A laser scanner of 190 g must come down out of a robot's deck for service with its lead still plugged in, through an opening 62 × 98 mm, and this part carries it and closes the opening from below against drips. Measured from the scanner's axis, with y toward its plug, the opening is centred at (0, 18), the scanner is 56 mm square with M3 threads in its base at (±22, ±22), and M4 threaded pillars end 3 mm below the deck at (±25, −44) and (±25, 80). A soft foam ring, 4 mm thick and 7 mm wide, surrounds the opening; each robot has two scanners, so 50 parts are made a year.

The scanner has to sit level and the foam has to seal, and the four pillars settle both. The plate bears on their ends, so the scanner's height doesn't depend on how hard someone tightens, and the foam is always squeezed from 4 mm to 3.

The plate is flat 5052, 3 mm thick and laser cut. The foam ring measures 76 × 112 mm outside. A plate 80 × 140 mm, centred on the opening, supports all of it with 2 mm to spare at the sides and carries the M4 screws beyond its ends, so no screw pierces the foam.

Clearance holes are 4.5 mm for the pillars and 3.4 mm for the scanner, whose screws come from below. A technician therefore removes four screws and lowers plate and scanner together. The scanner's own four screws pass through the plate inside the foam ring, where drips collect, and under a bare head water would seep out through the 0.2 mm gap round each screw. Each therefore has a nylon sealing washer, 0.5 mm thick, under its head, and an M3 × 8 screw still enters the scanner by 4.5 mm. The corners are rounded to 6 mm and the edges tumbled, because the part is handled overhead inside the body.

The model, in OpenSCAD:

```openscad
// Scanner plate. It carries a scanner, and closes its hatch from below; four standoffs set it level, and limit the gasket's squeeze.

$fn = 96;
eps = 0.01;

deck_t = 3;
corners = [[1, -1], [-1, -1], [1, 1], [-1, 1]];
clear_m3 = 3.4;
clear_m4 = 4.5;
scanner_holes = [for (c = corners) c * 22];
hatch_y = 18;
scanner_plate = [80, 140];
scanner_plate_r = 6;
scanner_plate_holes = [for (c = corners) [c.x * 25, hatch_y + c.y * 62]];

module rounded_plate(size, r, t) {
    linear_extrude(t)
        offset(r)
            square([size.x - 2 * r, size.y - 2 * r], center = true);
}

module holes(places, diameter) {
    for (p = places)
        translate([p.x, p.y, -eps])
            cylinder(d = diameter, h = deck_t + 2 * eps);
}

difference() {
    translate([0, hatch_y, 0])
        rounded_plate(scanner_plate, scanner_plate_r, deck_t);
    holes(scanner_plate_holes, clear_m4);
    holes(scanner_holes, clear_m3);  // inside the gasket: a nylon sealing washer goes under each screw's head
}
```
